Please design the rubbing strip for the front bumper of an indoor show robot. It touches door frames and furniture at up to 0.3 m/s, should mark them less than bare metal would, and should look warm and natural, as visitors see it up close. It will get scuffed, so it must be quick to replace.

It lies on the flat front face of a square aluminium tube, 25 mm high and 400 mm long. From the tube's middle there are 2.3 mm pilot holes at 0 and ±150 mm, on the face's centre line, for 2.9 mm tapping screws with 5.5 mm pan heads. Stay within that face. Dry rooms only; one piece this year.

Wood suits this: softer than the aluminium behind it, and pleasant to look at. I choose mahogany, cut by laser from 6 mm sheet with the grain along the strip, because across the grain a strip this thin would snap. Oil is the finish, since a scuff can simply be oiled again.

The strip is 350 × 20 mm, which leaves 2.5 mm of the tube's face free above and below and 25 mm at each end. The corners have a 2 mm radius so that they don't splinter. Three 3.4 mm holes match the pilots, each with a 7 mm pocket for the screw's head; 21.5 mm of wood is left beyond the outer pockets.

The pockets set the thickness. A 3 mm strip has no depth to sink a pan head, so the heads stand 2.4 mm proud, and a flat knock or a rub along anything flat puts steel against the furniture. At 6 mm the pockets can be 3 mm deep: the heads lie 0.6 mm below the face, with 3 mm of wood under them. They are bored with a flat-bottomed cutter after the laser has done its work. Once the face has worn down near the heads, the strip is due for replacement.

The part in CadQuery (millimetres):

```python
"""Bumper strip."""

import cadquery as cq

CLEAR = {2.2: 2.5, 2.9: 3.4, 3.9: 4.5, 2.5: 2.9, 3: 3.4, 4: 4.5, 5: 5.5, 6: 6.6, 8: 8.5, 10: 11}  # clearance holes
STRIP_W = 20
STRIP_T = 6
HEAD_POCKET = (7, 3)  # sinks the screws' pan heads below the face: across, deep
BUMPER_STRIP = (350, (-150, 0, 150))


def rubbing_strip(length, screws):
    return (
        rounded_plate(length, STRIP_W, STRIP_T, 2)
        .faces(">Z")
        .workplane(origin=(0, 0, STRIP_T))
        .pushPoints([(x, 0) for x in screws])
        .cboreHole(CLEAR[2.9], *HEAD_POCKET)
    )


def rounded_plate(length, width, thick, r=8):
    return (
        cq.Workplane("XY")
        .box(length, width, thick, centered=(True, True, False))
        .edges("|Z")
        .fillet(r)
    )


result = rubbing_strip(*BUMPER_STRIP)
```
